The front caster of a floor robot swivels on this upright pivot. Heights are measured upward from the seat inside the caster's fork.

1. Fork: a bore of 3.91 from 0 to 7. The pivot must stay fixed in it.
2. Chassis socket: a bore of 4.2 from 7 to 20, in which the pivot turns freely.
3. The caster wheel passes 2 below the seat, and a rib of the fork stands 4.1 ahead of the axis.
4. Above the socket, 5 mm are free and can be reached from the side while the robot's top is off.
5. The wheel touches the floor 6.5 behind the axis. At worst it carries the robot's whole weight, 33 N, and a hand's push of 50 N.
6. The caster must not drop out when the robot is lifted, and must be removable for repair.
7. Mop water reaches it.
8. 200,000 are needed a year.

A short pin with a head, wanted by the hundred thousand, is a cold-headed part: wire is cut and upset with almost no waste. C10C is made for this. Against mop water it needs 12 µm of passivated zinc, as the usual 5 µm is meant for dry rooms; all sizes hold after plating.

The shank is 4 across. It presses into the fork by 0.09 and turns in the socket with 0.2 of play. With 83 N acting 6.5 off the axis, bending is 83 x 6.5 / 6.3 = 86 MPa, far below what the steel bears.

The head is 7 x 1.4. It rests against the fork's seat and stays 0.6 clear of both wheel and rib.

A rolled groove, 3.2 across and 0.65 wide, starts at 20.1. It takes a standard DIN 6799 clip just above the socket, which goes on and off from the side. The shank's length of 22.5 leaves 1.75 beyond the groove to back the clip.

Two edges are shaped for the way into the fork. A square tip of 4 is 0.09 too wide to enter the fork's bore and would shave it, so that the pin could work loose. The last 0.5 of the shank therefore tapers from 4 to 3.6, which the heading die can form. That still leaves 1.25 at full diameter behind the clip. The groove's lower edge follows through the same bore, which closes a little behind the tip, and would shave it too if it were square. It has a bevel of 0.1, from 4 to 3.8, which the groove's roll can form. The pin hangs on the clip by the groove's upper edge, which stays square.

The model, in CadQuery:

```python
"""Caster stem. Its z = 0 is the fork's seat; SOCKET_TOP and FORK_Z are heights above the floor, where that seat lies at 22."""

import cadquery as cq

SOCKET_TOP = 42
FORK_Z = (3, 22)
STEM_D = 4


STEM_L, STEM_HEAD, STEM_GROOVE = SOCKET_TOP + 2.5 - FORK_Z[1], (7, 1.4), (3.2, SOCKET_TOP + 0.1 - FORK_Z[1], 0.65)  # groove for DIN 6799 3.2
STEM_TIP, STEM_BEVEL = (3.6, 0.5), 0.1  # the tip's taper and the bevel under the groove, which lead the shank into the fork's bore


def make_caster_stem():
    (head, high), (groove, at, wide), (tip, taper), r = STEM_HEAD, STEM_GROOVE, STEM_TIP, STEM_D / 2
    return (
        cq.Workplane("XZ")
        .polyline([(0, -high), (head / 2, -high), (head / 2, 0), (r, 0), (r, at - STEM_BEVEL), (r - STEM_BEVEL, at), (groove / 2, at), (groove / 2, at + wide), (r, at + wide),
                   (r, STEM_L - taper), (tip / 2, STEM_L), (0, STEM_L)])
        .close()
        .revolve(360, (0, 0, 0), (0, 1, 0))
    )


result = make_caster_stem()
```
